The robot stands on a plate, and the plate is bolted to the carriage of a linear track. Origin: the robot's vertical axis; x and y in mm.

- Carriage threads, M20: x −385 and 475, each at y −720, −385 and 385.
- Robot foot: eight M24 bolts at (±372, ±180) and (±180, ±372), reaching 24 mm into the plate; two 20 mm pins at (0, ±380), reaching 20 mm in.
- Edge strips on top, M12 screws reaching up to 25 mm in: y −790 at x −300, −179, −75, 29, 140 and 280; also (505, −760) and (505, −370). The side strip held by these last two covers x 490 to 520, from y −810 to −330.

The carriage deck runs from x −455 to 545 and from y −840 to 460; don't overhang it. Its top is flat. When an axis runs into its stop, the robot tips the plate with about 65 kNm or twists it with 60 kNm. Coolant and chips land on it, and people step on it. 400 plates a year.

Thickness follows from the threads. The M24 bolts reach 24 mm in, one diameter, and the pin holes should stay blind below their 20 mm. A 30 mm plate gives both.

The robot can tip the plate in any direction. At 65 kNm an M24 bolt in line with the arm sees about 39 kN, from 65,000 × 0.413 / 0.683. Mild steel S235 holds that in a full-depth thread. The deck beneath supports the plate, so stronger steel would gain nothing.

The outline is 950 × 1,240 mm with 20 mm corners, inside the deck on every side. It is plasma cut from levelled 35 mm plate, since its edge needs no accuracy. Rolled plate this long may be some millimetres out of flat, which would strain the robot's foot, so both faces are milled to 30 mm. The holes are then drilled, reamed and tapped in a jig. Six 22 mm holes take the M20 bolts. At (475, −720) and (475, −385) their socket heads, 30 mm across, reach x 490. A side strip that begins there would leave them no gap, and the holes let them shift 1 mm into it. The carriage fixes the bolts' places, so the strip's designer is asked to set its inner side back 4 mm, to x 494. That leaves a gap of 4 mm, or 3 mm beside a shifted bolt. The strip's screws stay at x 505, where their 18 mm heads still lie wholly on it.

The top edge has a 1 mm chamfer for hands and boots. Paint keeps off rust, with threads and pin holes plugged. The underside and the seats of the robot's foot and the M20 heads are masked and stay bare, since paint creeps under load and the bolts would lose preload. The plate weighs about 275 kg.

The part in build123d (millimetres):

```python
"""Carriage plate."""

import math
from build123d import *

EDGE = 1
PITCH = {3: 0.5, 4: 0.7, 5: 0.8, 6: 1, 8: 1.25, 10: 1.5, 12: 1.75, 16: 2, 18: 1.5, 20: 2.5, 22: 1.5, 23: 1, 24: 3, 32: 1.5, 40: 1.5, 50: 1.5}
CLEAR = {3: 3.4, 4: 4.5, 5: 5.5, 6: 6.6, 8: 9, 10: 11, 12: 13.5, 16: 17.5, 20: 22, 24: 25}
PLATE, PLATE_X, PLATE_Y, PLATE_CORNER = 30, (-430, 520), (-810, 430), 20
PLATE_BOLTS = [(x, y) for x in (-385, 475) for y in (-720, -385, 385)]  # M20 into the carriage
BAR_BLOCK = (-231, 81)
BAR_Y = -790
BAR_FIELD = (BAR_BLOCK[1] - BAR_BLOCK[0]) / 3
BAR_SCREWS, BAR_BLOCK_SCREWS = (-300, 140), tuple(BAR_BLOCK[0] + (k + 0.5) * BAR_FIELD for k in range(3))
CORNER_INSET = 15  # from the plate's edge to the side strip's screws
CORNER_SCREWS = [(280, BAR_Y)] + [(PLATE_X[1] - CORNER_INSET, y) for y in (-760, -370)]
FOOT_BOLTS = [(i * a, j * b) for a, b in ((372, 180), (180, 372)) for i in (-1, 1) for j in (-1, 1)]
FOOT_PINS, FOOT_PIN = [(0, -380), (0, 380)], 20


def polar(radius, angle, centre=(0, 0)):
    return centre[0] + radius * math.cos(math.radians(angle)), centre[1] + radius * math.sin(math.radians(angle))


def spot(way, level, at=(0, 0)):
    """A place on the face that looks along way; at holds the other two coordinates."""
    axis, origin, normal = "XYZ".index(way[1]), list(at), [0, 0, 0]
    origin = origin[:axis] + [level] + origin[axis:]
    normal[axis] = 1 if way[0] == "+" else -1
    return Plane(origin, x_dir=(0, 1, 0) if axis == 0 else (1, 0, 0), z_dir=normal).location


def spots(way, level, points=((0, 0),)):
    return [spot(way, level, at) for at in points]


def outline(points):
    """A face through (x, y) or (x, y, corner radius)."""
    face = Face(Wire.make_polygon([p[:2] for p in points]))
    for x, y, radius in (p for p in points if len(p) == 3):
        face = face.fillet_2d(radius, [face.vertices().sort_by_distance((x, y, 0))[0]])
    return face if face.normal_at().Z > 0 else -face


def tangents(circles):
    """For each circle (x, y, r), anticlockwise: the angles at which a belt round them all arrives and leaves."""
    leave = [math.degrees(math.atan2(b[1] - a[1], b[0] - a[0]) - math.acos((a[2] - b[2]) / math.dist(a[:2], b[:2])))
             for a, b in zip(circles, circles[1:] + circles[:1])]
    return [(leave[k - 1], leave[k - 1] + (leave[k] - leave[k - 1]) % 360) for k in range(len(circles))]


def belt(circles):
    """The face inside a belt round the circles."""
    arcs = [[polar(c[2], t, c) for t in (a, (a + b) / 2, b)] for c, (a, b) in zip(circles, tangents(circles))]
    lines = [Edge.make_line(arcs[k - 1][2], arc[0]) for k, arc in enumerate(arcs)]
    return Face(Wire([edge for line, arc in zip(lines, arcs) for edge in (line, Edge.make_three_point_arc(*arc))]))


def oblong(length, width, radius, centre=(0, 0)):
    """The corner circles of a rounded rectangle."""
    return [(centre[0] + i * (length / 2 - radius), centre[1] + j * (width / 2 - radius), radius) for i, j in ((1, 1), (-1, 1), (-1, -1), (1, -1))]


def raised(face, at, height, taper=0, mode=Mode.ADD):
    extrude(at * face, height, dir=Plane(at).z_dir, taper=taper, mode=mode)


def sunk(places, profile):
    tool = Solid.revolve(Plane.XZ * outline(profile), 360, Axis.Z)
    add([at * tool for at in places], mode=Mode.SUBTRACT)


def drilled(places, d, depth):
    sunk(places, [(0, 0), (d / 2, 0), (d / 2, -depth), (0, -depth - 0.3 * d)])


def reamed(places, d, depth):
    sunk(places, [(0, 0), (d / 2, 0), (d / 2, -depth - 1), (0, -depth - 1 - 0.3 * d)])


def tapped(places, size, depth, pitch=None):
    pitch = pitch or PITCH[size]
    core, floor = (size - pitch) / 2, depth + 2 * pitch
    sunk(places, [(0, 0), (size / 2, 0), (size / 2, -depth), (core, -depth), (core, -floor), (0, -floor - 0.6 * core)])


def plate_outline():
    return oblong(PLATE_X[1] - PLATE_X[0], PLATE_Y[1] - PLATE_Y[0], PLATE_CORNER, (sum(PLATE_X) / 2, sum(PLATE_Y) / 2))


with BuildPart() as plate:
    raised(belt(plate_outline()), Location(), PLATE)
    chamfer(plate.edges().group_by(Axis.Z)[-1], EDGE)
    tapped(spots("+Z", PLATE, FOOT_BOLTS), 24, PLATE + 6)
    tapped(spots("+Z", PLATE, [(x, BAR_Y) for x in BAR_SCREWS + BAR_BLOCK_SCREWS] + CORNER_SCREWS), 12, PLATE + 4)
    drilled(spots("+Z", PLATE, PLATE_BOLTS), CLEAR[20], PLATE + 1)
    reamed(spots("+Z", PLATE, FOOT_PINS), FOOT_PIN, 20)

result = plate.part
```
